A quarter-turn ball valve shuts the pump line of a vacuum drying oven. One of these parts sits on each side of the ball, seals it and lets it turn.

Distances run along the flow axis from the ball's centre.
- Ball: polished stainless steel, 18 mm in diameter, with a 10 mm bore. It is turned 90° by hand.
- Chamber: 19 mm bore. A flat end wall stands 9 mm from the centre, with a 10 mm port in its middle.
- An O-ring, 14 mm inside with a 2 mm cord, lies between the part and the end wall. It must be squeezed by a fifth. It then pushes with an estimated 120 N, still to be tested.
- The part must follow the ball as it wears.
- Pressure difference: 0.101 MPa, from either side. The line works below 100 Pa.
- Solvent vapours, room up to 40 °C, no grease.
- 600 a year.

The seat has to seal a turning ball without grease, in solvent vapour. PTFE slides dry and withstands the solvents. At these numbers it is turned from rod, with cup and shoulder in one chucking so that they share an axis.

The cup's radius is 8.98 mm, 0.02 under the ball's. It opens to 14.2 mm at its mouth and runs in to the 10 mm bore. The O-ring's estimated push gives 120 / (0.785 × (14.2² − 10²)) = 1.5 MPa on it, which is light for PTFE.

Behind the cup a shoulder lies 7.4 mm from the ball's centre. That leaves 1.6 mm for the 2 mm cord, the squeeze asked for. A spigot of 14 mm keeps the ring in place. It ends 0.2 mm short of the end wall, so the ring and not the wall carries the seat, and pushes it after the ball as the cup wears.

For that the seat must slide in its chamber. A rim 19 mm across, the same as the bore, could bind: it has no play, and PTFE of that width grows by another 0.05 mm between 20 and 40 °C. The rim is therefore 18.8 mm across, which leaves 0.15 mm of play in the warmest room.

The model, in CadQuery:

```python
"""Ball seat."""

import cadquery as cq

PRESS = 0.02
BORE = 10
BALL_D = 18
SEAT_D = 18.8  # 0.2 under its chamber's bore, so that it slides
SEAT_X = (5.5, 9)
SEAT_RING, SEAT_ROOM, SEAT_PLAY = (14, 2), 1.6, 0.2  # an O-ring behind each seat, squeezed by a fifth, presses it on the ball with 120 N

base = cq.Workplane("XY", origin=(0, 0, SEAT_X[0]))

flange = base.circle(SEAT_D / 2).circle(BORE / 2).extrude(SEAT_X[1] - SEAT_ROOM - SEAT_X[0])
neck = base.circle(SEAT_RING[0] / 2).circle(BORE / 2).extrude(SEAT_X[1] - SEAT_PLAY - SEAT_X[0])
ball = cq.Workplane("XY").sphere(BALL_D / 2 - PRESS)

result = flange.union(neck).cut(ball)
```
